- Closes the gap to the floor behind the brush of a robot vacuum, so that air and dirt come in from ahead and below.
- Datum: the floor, at the middle of the suction mouth.
- It is bonded to the rear face of a rib on the brush guard. That face is flat, 163 mm long, and runs from 4.0 to 6.8 mm above the floor.
- The guard's flat sole is directly above, at 6.8 mm.
- Skids stand at the mouth's ends, 83.3 mm from the middle on each side.
- Suction is up to 2,200 Pa, pulling it forward under the rib.
- It drags over hard floors and carpet at 0.3 m/s and mustn't scratch.
- 100,000 a year.

What touches a wooden floor all day has to be soft and wear well, so this is EPDM rubber. The part is flat, and a steel-rule die cuts it from sheet.

The strip is 163 mm long, the whole length of the rib, and ends 1.8 mm short of each skid so that it can flex without rubbing there. It is 6.8 mm high: it butts against the sole, which sets its height when it is glued on, and just reaches the floor. The bond gets 2.8 mm of that, and 4.0 mm hang free.

The thickness of 1 mm comes from the suction. At 2,200 Pa, with rubber of about 5 MPa stiffness, the free edge moves forward by only 0.2 mm. Stiffness goes with the cube of thickness, so at half of it the edge would fold in by more than 1 mm and open the gap. The narrow bond is the weak spot, and its peel strength is to be tested.

CAD program (CadQuery, mm):

```python
"""Guard lip, drawn lying flat: x runs along the mouth, y is up and z points to the rear. The origin is the middle of the bonded front face, 3.4 above the floor."""

import cadquery as cq

CORE_HALF = 81.5
TUNNEL_FOOT = 9
GUARD_T = 2.2

GUARD_FOOT = TUNNEL_FOOT - GUARD_T
GUARD_LIP = (2 * CORE_HALF, GUARD_FOOT, 1)

result = cq.Workplane("XY").box(*GUARD_LIP, centered=(True, True, False))
```
